Design the cover that carries a floor scrubber's brush motor and encloses its 483 mm disc brush. Datum: the brush axis at the motor's seat; x left, y back, z up, in mm.

- Motor: 50 spigot, four M8 bolts on a 120 circle, 16.5 kg, 60 N·m peak.
- Lifting brackets at z +1, held by M8 at (140, ±28) and (−104, ±28); a link post by M8 at (75, 81) and (75, 109).
- Wall roller, 76 across, on an M8 stud at (−239, 0), its seat at z −12.
- Water enters by an M12 fitting at (−46, 88).
- A splash ring, 529 inside and 560 across its foot, hangs on the rim at z −53.
- The brush's drive turns inside: up to z −25 at radius 109, and to z −10 at the hub.
- Detergent and knocks; 1,500 a year.

The cover needs a motor seat, raised pads, threaded bosses and a rim at several heights. Casting forms them together, where sheet metal would need many welded pieces. A380 die-casts well with a 4 mm wall, and 1,500 a year can carry the die. Holes are drilled and tapped afterwards, and powder coat protects the metal from detergent.

The top is flat to radius 82 for the motor, then falls 17 mm to the shoulder, so water runs outward. Six ribs beneath stiffen this slope. The bracket pads have 3° of draft, and their M8 threads run in bosses 16 mm deep. These six bosses are widest at z −1, in the middle of the pads' wall. If they were widest at z −5, 2 mm below the pads' underside, an undercut of 0.17 mm would hold the lower die half.

A round hollow of about 44 mm radius gives the wall roller room below the sloping top. On the brief's stud at (−239, 0) the roller would reach only 277 mm from the brush axis and the splash ring's foot 280 mm, so the ring would meet a wall first. The stud, its boss and the hollow therefore stand 7 mm further out than the brief has them, at (−246, 0), which puts the roller 4 mm ahead of the ring. The rim turns out to radius 269, so the 529 mm splash ring hangs on it without screws. The casting also has 17 slots at the front, two 7 mm weep holes and a spare M12 boss.

The part in build123d (millimetres):

```python
"""Deck. The origin lies on the brush axis, 154 below the motor's seat."""

import math
from build123d import *

DECK_X = -18
DECK_Y = -350
DECK_R, DECK_TOP, DECK_SHOULDER, DECK_RIM, DECK_WALL, DECK_FLAT = 262, 154, 137, 97, 4, 82
VENTS, VENT_PITCH, VENT_R, VENT_W = 17, 7, (90, 128), 5.5
PAD_TOP, PAD_X, PAD_HALF, PAD_SCREWS = 155, (105, 150), 43, [(122, -28), (122, 28)]
POST_X, POST_Y, POST_SCREWS = (42, 81), (-282, -228), [(57, -269), (57, -241)]
MOTOR_PCD, SPIGOT_D, WATER_AT = 120, 50, (-46, 88)
SPARE_AT, SPARE_TOP, WEEP_AT, WEEP_D = (199, 70), 157, [(222, 20), (196, 118)], 7
DECK_ROLLER_AT, DECK_ROLLER_Z, SCOOP_R = (-246, 0), 142, 44  # the roller stands out 4 beyond the splash ring


def sin(a):
    return math.sin(math.radians(a))


def cos(a):
    return math.cos(math.radians(a))


def tan(a):
    return math.tan(math.radians(a))


def ring_of(n, r, start=0.0, at=(0, 0)):
    """n points on a circle."""
    return [(at[0] + r * cos(start + k * 360 / n), at[1] + r * sin(start + k * 360 / n)) for k in range(n)]


def outline(points, grow=0.0):
    """A face from corners (u, v) or (u, v, radius), grown all round."""
    spots = [Vector(*p[:2]) for p in points]
    way = math.copysign(1, sum(a.cross(b).Z for a, b in zip(spots, spots[1:] + spots[:1])))
    corners = []
    for k, p in enumerate(spots):
        a, b = (p - spots[k - 1]).normalized(), (spots[(k + 1) % len(spots)] - p).normalized()
        p += Vector(a.Y + b.Y, -a.X - b.X) * (way * grow / (1 + a.dot(b)))
        r = points[k][2] + grow * math.copysign(1, way * a.cross(b).Z) if len(points[k]) > 2 and points[k][2] else 0
        half = a.get_angle(b) / 2
        corners.append((p - a * r * tan(half), p + (b - a).normalized() * r * (1 / cos(half) - 1), p + b * r * tan(half)) if r > 0.01 else (p,))
    edges = []
    for c, d in zip(corners, corners[1:] + corners[:1]):
        edges += [Edge.make_three_point_arc(*c)] * (len(c) > 1) if len(c) > 1 else []
        edges += [Edge.make_line(c[-1], d[0])] if (c[-1] - d[0]).length > 1e-4 else []
    return Face(Wire(edges))


def box_corners(u0, u1, v0, v1, r=0):
    return [(u0, v0, r), (u1, v0, r), (u1, v1, r), (u0, v1, r)]


def prism(axis, face, a, b, mode=Mode.ADD, taper=0):
    """Extrudes a face, or its corners, from a to b along X (drawn in y, z), Y (x, z) or Z (x, y)."""
    face = outline(face) if isinstance(face, list) else face
    plane, way = {"X": (Plane.YZ.offset(a), (1, 0, 0)), "Y": (Plane.XZ.offset(-a), (0, 1, 0)), "Z": (Plane.XY.offset(a), (0, 0, 1))}[axis]
    return extrude(face.moved(plane.location), abs(b - a), dir=Vector(way) * math.copysign(1, b - a), taper=taper, mode=mode)


def turned(points, mode=Mode.ADD, at=Location()):
    """Revolves corners (r, z) about the z axis of at."""
    return revolve(outline(points).moved(at * Plane.XZ.location), Axis.Z.located(at), mode=mode)


def rod(axis, spots, d, a, b, mode=Mode.ADD):
    """Cylinders from a to b along an axis, at spots given as for prism."""
    turn, place = {"X": ((0, 90, 0), lambda u, v: ((a + b) / 2, u, v)), "Y": ((90, 0, 0), lambda u, v: (u, (a + b) / 2, v)), "Z": ((0, 0, 0), lambda u, v: (u, v, (a + b) / 2))}[axis]
    with Locations(*[place(*s) for s in spots]):
        Cylinder(d / 2, abs(b - a), rotation=turn, mode=mode)


def holes(axis, spots, d, a, b):
    rod(axis, spots, d, a, b, Mode.SUBTRACT)


DOWN = (0, 0, -1)
SIDES = (1, -1)


def deck_z(r):
    return DECK_TOP - (DECK_TOP - DECK_SHOULDER) * max(r - DECK_FLAT, 0) / (DECK_R - DECK_FLAT)


def deck_pads():
    return [*(box_corners(*sorted((side * PAD_X[0] - DECK_X, side * PAD_X[1] - DECK_X)), -PAD_HALF, PAD_HALF, 7) for side in SIDES), box_corners(POST_X[0] - DECK_X, POST_X[1] - DECK_X, POST_Y[0] - DECK_Y, POST_Y[1] - DECK_Y, 7)]


def deck_taps():
    """Tapped holes: (x, y), thread, the face's height, depth."""
    pads = [(side * x - DECK_X, y) for side in SIDES for x, y in PAD_SCREWS] + [(x - DECK_X, y - DECK_Y) for x, y in POST_SCREWS]
    return [*((p, 8, PAD_TOP, 16) for p in pads), (DECK_ROLLER_AT, 8, DECK_ROLLER_Z, 20), (SPARE_AT, 12, SPARE_TOP, 24), (WATER_AT, 12, PAD_TOP, 14)]


def deck_vents():
    with BuildPart() as vents:
        for k in range(VENTS):
            extrude(outline(box_corners(*VENT_R, -VENT_W / 2, VENT_W / 2, 2)).moved(Location((0, 0, DECK_TOP), (0, 0, -90 + VENT_PITCH * (k - (VENTS - 1) / 2)))), 12, dir=DOWN, taper=3)
    return vents.part


def deck_shell():
    w, r = DECK_WALL, DECK_R
    with BuildPart() as deck:
        turned([(0, DECK_TOP), (DECK_FLAT, DECK_TOP), (r, DECK_SHOULDER, 5), (r + 1, DECK_RIM + w), (r + 7, DECK_RIM + w), (r + 7.2, DECK_RIM), (0, DECK_RIM)])
        for pad in deck_pads():
            prism("Z", outline(pad), PAD_TOP, PAD_TOP - 16, taper=-3)
        turned([(0, DECK_SHOULDER - 1), (SCOOP_R - 2, DECK_SHOULDER - 1, 2), (SCOOP_R + 2, DECK_TOP), (0, DECK_TOP)], Mode.SUBTRACT, Pos(*DECK_ROLLER_AT))
        with BuildPart(mode=Mode.SUBTRACT):
            turned([(0, DECK_TOP - w), (DECK_FLAT, DECK_TOP - w), (r - w, deck_z(r - w) - w, 2), (r - w + 1.5, DECK_RIM - 1), (0, DECK_RIM - 1)])
            for pad in deck_pads():
                prism("Z", outline(pad, -w), PAD_TOP - w, PAD_TOP - 16, taper=-3)
            turned([(0, DECK_SHOULDER - 1 - w), (SCOOP_R + 1, DECK_SHOULDER - 1 - w, 4), (SCOOP_R + 2 + w, DECK_TOP), (0, DECK_TOP)], Mode.SUBTRACT, Pos(*DECK_ROLLER_AT))
            for a in (-25, 25, 70, 100, 150, 205):  # ribs
                rib = outline([(DECK_FLAT - 6, DECK_TOP - 2), (DECK_FLAT + 6, DECK_TOP - 12), (r - 2, DECK_SHOULDER - 16), (r - 2, DECK_SHOULDER - 2)]).moved(Rot(0, 0, a) * Plane.XZ.location)
                add(Solid.make_loft([Wire.make_polygon([Vector(v) + rib.normal_at() * side * (1.2 + 0.04 * (v.Z - DECK_SHOULDER + 16)) for v in rib.outer_wire().vertices().sort_by(rib.outer_wire())]) for side in SIDES]), mode=Mode.SUBTRACT)
        for at, d, top, deep in deck_taps():
            waist = top - (w / 2 if top == PAD_TOP else 6) if d == 8 else deck_z(math.hypot(*at)) - w / 2  # widest within the wall, so that both die halves draw
            turned([(0, top), (d / 2 + 3.5, top), (d / 2 + 4, waist), (d / 2 + 3.4, top - deep), (0, top - deep)], at=Pos(*at))
    return deck.part


with BuildPart() as deck:
    add(deck_shell())
    add(deck_vents(), mode=Mode.SUBTRACT)
    for at, d, top, deep in deck_taps():
        holes("Z", [at], d, top - deep - 1, top + 1)
    holes("Z", [(0, 0)], SPIGOT_D, DECK_TOP - 10, DECK_TOP + 1)
    holes("Z", ring_of(4, MOTOR_PCD / 2, 45), 9, DECK_TOP - 10, DECK_TOP + 1)
    holes("Z", WEEP_AT, WEEP_D, DECK_SHOULDER - 5, DECK_TOP)

result = deck.part
```
